In a spindle sander the motor hangs below an aluminium oil pan, and something must hold the two shafts in line across the coupling, because the welded cabinet can't. The pan offers a spigot 55 mm in diameter and 11 mm long below a flat shoulder; measured down from that shoulder, the motor's plate has its upper face at 79 mm with a 59 mm bore, and the motor's own spigot begins at 87.5 mm. Coupling hubs of 40 mm diameter turn at 1,720 rpm between them, and the upper hub's set screws, 23 mm down, must be reached with a key from the door side. Other members carry the motor's weight and torque, oil that leaks from the pan must be able to run out at the bottom, and 1,500 a year are needed.

A tube round the coupling ties pan and motor together directly. It is turned from S235 tube, and the seat at its top and the pilot at its foot are cut in one chucking, so they share an axis.

The seat is 54.93 mm, a 0.07 mm press on the spigot. Steel outside aluminium also grips harder as the pan warms. The seat is 12 mm deep, 1 mm more than the spigot, so the tube's end meets the shoulder and stands square. The pilot is 58.95 mm and slips into the motor's plate with 0.05 mm of play; a 1.5 mm chamfer leads it in.

At 85 mm long the tube enters the plate by 6 mm and stops 2.5 mm above the motor's spigot, where leaked oil gets out. The 52 mm bore clears the hubs by 6 mm. One 8 mm hole, 23 mm below the top, lets a key reach each set screw as the shaft is turned. The tube is blackened.

The part in FreeCAD (millimetres):

```python
"""Lantern. A tube round the coupling, drawn at its height in the machine. Pressed on the oil pan, it centres the motor on the stub shaft."""

import FreeCAD as App
import Part
from FreeCAD import Vector

RIGHT = Vector(1, 0, 0)
BASE_H = 59
CAB_H = 599
THICK = 3
SEAM_Z = BASE_H + CAB_H + 1
BEARER_Z = 491
MOTOR_PLATE_T = 12
REGISTER_PLAY = 0.05
MOTOR_Z = BEARER_Z - THICK - MOTOR_PLATE_T
MOTOR_SHAFT_L = 52
SHAFT_IN_SPIDER = 10
HUB_L = 20
HUB_GAP = 16
COUPLING_Z = MOTOR_Z + MOTOR_SHAFT_L - SHAFT_IN_SPIDER
LANTERN_Z, LANTERN_D, LANTERN_BORE, LANTERN_TIGHT, LANTERN_HOLE = MOTOR_Z + 6, 59, 52, 0.07, 8
GASKET_GAP = 1
PAN_H = 76
PAN_Z = SEAM_Z - GASKET_GAP - PAN_H
PAN_BOSS_Z = PAN_Z - 26
PAN_SPIGOT_D, PAN_SPIGOT_L = 55, 11  # carries the lantern
STUB_Z = COUPLING_Z + HUB_GAP


def turned(profile):
    """Revolves (diameter, z) points about the z axis."""
    points = [Vector(d / 2, 0, z) for d, z in profile]
    face = Part.Face(Part.makePolygon(points + points[:1]))
    return face.revolve(Vector(0, 0, 0), Vector(0, 0, 1), 360)


LANTERN_TOP, LANTERN_OUTSIDE, LANTERN_HOLE_Z = PAN_BOSS_Z + PAN_SPIGOT_L, LANTERN_D - REGISTER_PLAY, STUB_Z + HUB_L / 2

seat, floor = PAN_SPIGOT_D - LANTERN_TIGHT, PAN_BOSS_Z - 1
lantern = turned([(LANTERN_BORE, LANTERN_Z), (LANTERN_OUTSIDE - 3, LANTERN_Z), (LANTERN_OUTSIDE, LANTERN_Z + 1.5), (LANTERN_OUTSIDE, LANTERN_TOP),
                  (seat + 1, LANTERN_TOP), (seat, LANTERN_TOP - 1), (seat, floor), (LANTERN_BORE, floor)])
hole = Part.makeCylinder(LANTERN_HOLE / 2, LANTERN_D, Vector(0, 0, LANTERN_HOLE_Z), RIGHT)
lantern = lantern.cut(hole)  # a key reaches the upper hub's set screws

result = lantern
Part.show(result)
```
